- Job: back up the screws that hold a drone's battery locks on its tail wall.
- The wall is ASA plastic, 2 mm thick. Outside it lies a 4.76 mm lock plate, 60 x 30 mm, with four countersunk M3 x 12 screws at x ±20, y ±9 from its centre; a nylon patch on their threads keeps them from shaking loose. This part sits inside, on the same centre.
- Room inside the wall: 57 mm across; a fan starts 15.5 mm above the centre and a push button 24 mm below it.
- Load: a 2.08 kg battery thrown aft at 3 g pulls with 61 N, 38 mm to one side of the centre. The other battery may be out.
- Vibration in flight; -20 to 45 °C; dry side of the wall.
- 300 a year.

Two millimetres of ASA cannot hold a thread, so the screws need metal behind the wall. One plate with four threads is quicker to fit than four loose nuts, and it spreads the clamping force over the plastic.

With one battery pulling, the lock plate tips about its far edge, 30 mm from the centre. The two near screws then share 61 x 68 / 50 = 83 N, or about 41 N each, which is little for M3.

The screws reach 12 - 4.76 - 2 = 5.2 mm past the wall. A 4.76 mm plate uses nearly all of that, for nine turns of thread. At 49 x 27 mm it stays 2 mm under the fan. A 26 x 13 mm window between the screws saves 4 g.

It is cut by laser from 6061-T6 sheet, then drilled and tapped in a jig. Inside the shell it needs no coating.

The part in FreeCAD (millimetres):

```python
"""Lock nut plate."""

import FreeCAD as App
import Part
from FreeCAD import Vector

NUT_PLATE_T = 4.76


def both(points):
    """Points at +x and their mirror images at -x, once round."""
    return [*points, *((-p[0], *p[1:]) for p in reversed(points))]


def centred(size, thickness, radius):
    """A block on z = 0, centred on the z axis, with round upright corners."""
    block = Part.makeBox(size[0], size[1], thickness, Vector(-size[0] / 2, -size[1] / 2, 0))
    upright = [e for e in block.Edges if e.BoundBox.ZLength > thickness / 2]
    return block.makeFillet(radius, upright)


def tapped(points, t, d=3):
    """Holes tapped through a plate t thick."""
    return [Part.makeCylinder(d / 2, t + 2, Vector(x, y, -1)) for x, y in points]


LOCK_NUT_PLATE = (49, 27)
LOCK_NUT_WINDOW = (26, 13)
LATCH_PLATE_SCREWS = both([(20, -9), (20, 9)])
LOCK_NUT_HOLES = tapped(LATCH_PLATE_SCREWS, NUT_PLATE_T)

plate = centred(LOCK_NUT_PLATE, NUT_PLATE_T, 3)
plate = plate.cut(LOCK_NUT_HOLES)
plate = plate.cut(centred(LOCK_NUT_WINDOW, NUT_PLATE_T, 4))

result = plate
Part.show(result)
```
